A 200 W servo motor turns a robot's forearm through one pair of spur gears and a reducer, and we need the gear on the motor. All lengths are from the motor's flange. The shaft is 14 mm thick and ends at 30 mm, with a 5 × 5 × 16 mm key from 12 to 28 mm. The driven wheel has 54 teeth of module 1 at 20° pressure angle, its axis is 44 mm away, and its teeth lie from 19 to 29 mm.

The housing leaves a round room of 42 mm diameter, 34 mm deep, filled with grease. The gear runs at up to 4,400 rpm, reverses all day and passes 1.3 N m at peak. It must not creep along the shaft, and it should mesh with little play but never bind. We build 600 robots a year.

The centre distance fixes the tooth count: 2 × 44 − 54 = 34. That makes the tip diameter 36 mm, which leaves 3 mm all round in the housing.

Strength isn't the issue. At peak the tooth force is 1.3 / 0.017 ≈ 76 N, and over the wheel's 10 mm of width 76 / (10 × 1 × 0.37) ≈ 21 MPa at the tooth's root. Constant reversing at speed is, so the gear is 16MnCr5, turned, hobbed and then case hardened against wear.

The teeth are 12 mm wide, from 18 to 30 mm, and overlap the wheel's by 1 mm at each end. Each tooth is 0.08 mm thinner than half the pitch, for backlash.

A hub 8 mm long faces the motor. At 28 mm it is smaller than the 31.5 mm root diameter, so the hob runs out over it freely. An M4 set screw in the hub, a quarter turn from the keyway, stops the gear from creeping. The keyway runs the full length, so it can be broached.

The model, in build123d:

```python
"""J4 pinion. z = 0 at the hub's end, 10 mm from the motor's flange; +z points away from the motor."""

import math
from dataclasses import dataclass
from typing import NamedTuple
from build123d import *

WORLD = Location()
LEAD_IN = 0.5
PLAY = 0.04
DRILL_POINT = 140
PITCH = {3: 0.5, 4: 0.7, 5: 0.8, 6: 1, 8: 1.25, 10: 1.5, 16: 2}
TAP_DRILL = {3: 2.5, 4: 3.3, 5: 4.2, 6: 5, 8: 6.8, 10: 8.5}
CLEARANCE = {3: 3.4, 4: 4.5, 5: 5.5, 6: 6.6, 8: 9, 16: 18}
X, Y, Z = Vector(1, 0, 0), Vector(0, 1, 0), Vector(0, 0, 1)
FLIP = Rot(180, 0, 0)


def frame(origin, z, x=None):
    return Location(Plane(origin, x_dir=x or (Y if abs(z.X) > 0.9 else X), z_dir=z))


def ring(pcd, count, z=0, start=0, turn=WORLD):
    return [Rot(0, 0, start + 360 * k / count) * Pos(pcd / 2, 0, z) * turn for k in range(count)]


def on(place, spots):
    return [place * spot for spot in spots]


def polar(radius, degrees):
    return radius * math.cos(math.radians(degrees)), radius * math.sin(math.radians(degrees))


class Drilled(NamedTuple):
    """Holes from their mouths along -z. With thread: tapped so deep, and d is the thread's size."""
    name: str
    at: list
    d: float
    depth: float
    thread: float = 0
    through: bool = False
    reamed: bool = False
    over: float = 0  # metal that stands above the mouth when it is drilled

    def cutter(self):
        r, floor = (TAP_DRILL[self.d] if self.thread else self.d) / 2, -self.depth
        steps = [(self.d / 2, -self.thread), (r, -self.thread)] if self.thread and not self.through else []
        r = self.d / 2 if self.through else r
        point = 0 if self.through else r / math.tan(math.radians(DRILL_POINT / 2))
        return revolved([(0, self.over), (self.d / 2, self.over), *steps, (r, floor), (0, floor - point)])


class Seat(NamedTuple):
    """Faces and bores from their floors along +z. size: a diameter, or (width, height, corner radius). A fit has a lead-in at its mouth."""
    name: str
    at: list
    size: object
    height: float
    cored: float = 0  # the diameter that is open before it is cut
    fit: bool = False
    island: float = 0  # the diameter of what stays standing in its middle

    def cutter(self):
        if isinstance(self.size, tuple):
            with BuildPart() as pocket:
                with BuildSketch():
                    RectangleRounded(*self.size)
                extrude(amount=self.height)
            return pocket.part
        r, top = self.size / 2, self.height
        mouth = [(r, top - LEAD_IN), (r + LEAD_IN, top)] if self.fit else [(r, top)]
        return revolved([(self.island / 2, 0), (r, 0), *mouth, (self.island / 2, top)])


class Bevel(NamedTuple):
    """The slanted mouth of a seat, from its face along -z. size: as of the seat. angle: from the axis."""
    name: str
    at: list
    size: object
    depth: float
    angle: float = 45

    def flare(self):
        return self.depth * math.tan(math.radians(self.angle))

    def cutter(self):
        if isinstance(self.size, tuple):
            with BuildPart() as mouth:
                with BuildSketch():
                    RectangleRounded(*(size + k * self.flare() for size, k in zip(self.size, (2, 2, 1))))
                extrude(amount=-self.depth, taper=self.angle)
            return mouth.part
        return revolved([(0, -self.depth), (self.size / 2, -self.depth), (self.size / 2 + self.flare(), 0), (0, 0)])


class Bolts(NamedTuple):
    """A pattern of screws. Each place lies on the face that is tapped, with z toward the head."""
    at: list
    m: int
    length: float
    grip: float
    kind: str = "ISO4762"

    def placed(self, place):
        return self._replace(at=on(place, self.at))

    def seen_from(self, place):
        return self.placed(place.inverse())

    def heads(self):
        return [spot * Pos(0, 0, self.grip) for spot in self.at]

    def tapped(self, name, wall=0):
        thread = math.ceil(self.length - self.grip + 1.5 * PITCH[self.m])
        return Drilled(name, self.at, self.m, wall, wall, True) if wall else Drilled(name, self.at, self.m, thread + 2 * PITCH[self.m], thread)

    def clearance(self, name, over=0):
        return Drilled(name, self.heads(), CLEARANCE[self.m], self.grip, through=True, over=over)

    def threads(self, depth=0):
        depth = depth or self.tapped("").thread
        return [thread(spot, self.m, depth) for spot in self.at]


def thread(place, d, depth, male=False, pitch=0):
    return {"male": male, "d": d, "pitch": pitch or PITCH[d], "from": tuple(place.position), "to": tuple((place * Pos(0, 0, -depth)).position)}


def machine(*cuts):
    """Takes the cuts out of the part that is being built: the seats first, then their mouths, then the holes."""
    for kind in (Seat, Bevel, Drilled):
        if cutters := [cutter.moved(spot) for cut in cuts if isinstance(cut, kind) for cutter in [cut.cutter()] for spot in cut.at]:
            add(cutters, mode=Mode.SUBTRACT)


def chamfered(points):
    """A profile in which a point (r, z, c) is a corner broken by c."""
    out = []
    for k, p in enumerate(points):
        near = (points[k - 1], points[(k + 1) % len(points)]) if len(p) > 2 and p[2] else ()
        out += [tuple(a + (b - a) * p[2] / math.dist(p[:2], q[:2]) for a, b in zip(p[:2], q[:2])) for q in near] or [p[:2]]
    return out


def rounded(points):
    """The edges round a profile in which a point (x, y, r) is a corner rounded by r."""
    ends = []
    for k, p in enumerate(points):
        at, before, after = (Vector(q[0], q[1]) for q in (p, points[k - 1], points[(k + 1) % len(points)]))
        if len(p) > 2:
            a, b = (before - at).normalized(), (after - at).normalized()
            half = math.radians(a.get_angle(b)) / 2
            ends.append((at + a * (p[2] / math.tan(half)), at + (a + b).normalized() * (p[2] / math.sin(half) - p[2]), at + b * (p[2] / math.tan(half))))
        else:
            ends.append((at,))
    edges = []
    for corner, following in zip(ends, ends[1:] + ends[:1]):
        edges += [Edge.make_three_point_arc(*corner)] if len(corner) > 1 else []
        edges += [Edge.make_line(corner[-1], following[0])] if (corner[-1] - following[0]).length > 1e-6 else []
    return edges


def facing_up(face):
    return face if face.normal_at().Z > 0 else -face


def outline(points):
    turning = sum(a[0] * b[1] - a[1] * b[0] for a, b in zip(points, points[1:] + points[:1]))
    return facing_up(Face(Wire(rounded(points if turning > 0 else points[::-1]))))


def revolved(points, radii=False):
    """About Z, from points (r, z); a third number breaks that corner, or rounds it with radii."""
    profile = Plane.XZ * outline(points if radii else chamfered(points))
    with BuildPart() as part:
        revolve(profile, Axis.Z)
    return part.part


def prism(face, z0, z1, plane=Plane.XY):
    return Solid.extrude(plane * (Pos(0, 0, z0) * face), plane.z_dir * (z1 - z0))


def block(x0, x1, y0, y1, z0, z1, mode=Mode.ADD):
    with Locations((x0, y0, z0)):
        Box(x1 - x0, y1 - y0, z1 - z0, align=Align.MIN, mode=mode)


class Key(NamedTuple):
    """DIN 6885 A, lying on +x of a shaft."""
    width: float
    height: float
    length: float
    shaft: float
    sunk: float
    middle: float

    def place(self):
        return frame((self.shaft / 2 - self.sunk, 0, self.middle), X, Z)

    def top(self):
        return self.shaft / 2 - self.sunk + self.height + 0.3


def keyway(key, z0, z1):
    block(0, key.top(), -key.width / 2 - PLAY / 2, key.width / 2 + PLAY / 2, z0, z1, Mode.SUBTRACT)


class Plug(NamedTuple):
    thread: float
    pitch: float
    engaged: float
    d: float
    length: float


class Servo(NamedTuple):
    """z = 0 on the flange, the shaft toward +z. Stator, brake and encoder end at the depths given."""
    side: float
    flange: float
    pilot: float
    spigot: float
    pcd: float
    m: int
    shaft: float
    reach: float
    end_screw: int
    stator: float
    brake: float
    encoder: float
    key: Key
    plugs: tuple  # for power and for the encoder; a small motor has flying leads or latching sockets instead
    power_socket: tuple
    encoder_socket: tuple
    seal: tuple = ()

    def bolts(self, length):
        return Bolts(ring(self.pcd, 4, 0, 45, FLIP), self.m, length, self.flange)

    def sockets(self):
        return [frame((x, 0, -z), X, Z) for x, z in filter(None, (self.power_socket, self.encoder_socket))]

    def seal_place(self):
        """The open side faces the grease."""
        return Pos(0, 0, self.spigot) * FLIP


STRAIGHT_PLUGS = MIDDLE_PLUG, SMALL_PLUG = Plug(16, 1, 6, 20, 32), Plug(12, 1, 6, 14.5, 34)
J4_MOTOR = Servo(60, 7, 50, 3, 70, 4, 14, 30, 5, 72, 104, 132, Key(5, 5, 16, 14, 3, 20), STRAIGHT_PLUGS, (36, 56), (33, 118), (14, 24, 7))
MODULE = 1
PINION_TEETH = 34
BACKLASH = 0.08


def spur_outline(teeth):
    """Involute teeth of 20 degrees, one of them on +x."""
    pitch, pressure = MODULE * teeth / 2, math.radians(20)
    base, root, tip = pitch * math.cos(pressure), pitch - 1.25 * MODULE, pitch + MODULE
    involute = lambda r: math.tan(math.acos(min(base / r, 1))) - math.acos(min(base / r, 1))
    half = lambda r: math.degrees((math.pi * MODULE / 2 - BACKLASH) / (2 * pitch) + involute(pitch) - involute(r))
    edges, step = [], 360 / teeth
    for k in range(teeth):
        flank = lambda way, turn=k * step: [polar(r, turn + way * half(r)) for r in (root, pitch, tip)]
        rising, falling = flank(-1), flank(1)
        edges += [Edge.make_three_point_arc(*rising), Edge.make_line(rising[2], falling[2]), Edge.make_three_point_arc(*falling[::-1]), Edge.make_line(falling[0], flank(-1, (k + 1) * step)[0])]
    return facing_up(Face(Wire(edges)))


@dataclass(eq=False)
class Wheel:
    """z = 0 at the end of the hub, which a set screw holds on its keyed shaft."""
    teeth: int
    hub: float
    hub_length: float
    length: float
    key: Key
    screw: tuple

    def set_screw(self):
        m, length = self.screw
        return Bolts([frame((0, self.key.shaft / 2 + length, self.hub_length / 2), Y)], m, length, 0, "ISO4026")

    def cuts(self):
        wall = (self.hub - self.key.shaft) / 2 + 1
        return [Drilled("set screw", [frame((0, self.hub / 2, self.hub_length / 2), Y)], self.screw[0], wall, wall, True)]

    def bore(self):
        r = self.key.shaft / 2
        return [(r, self.length, LEAD_IN), (r, 0, LEAD_IN)]


PINION = Wheel(PINION_TEETH, 28, 8, 20, J4_MOTOR.key, (4, 6))
gear = PINION

with BuildPart() as part:
    add(prism(spur_outline(gear.teeth), gear.hub_length, gear.length))
    add(revolved([(0, 0), (gear.hub / 2, 0, LEAD_IN), (gear.hub / 2, gear.hub_length), (0, gear.hub_length)]))
    add(revolved([(gear.teeth, 0), (gear.teeth, gear.length), *gear.bore()]), mode=Mode.INTERSECT)
    keyway(gear.key, 0, gear.length)
    machine(*gear.cuts())

result = part.part
```
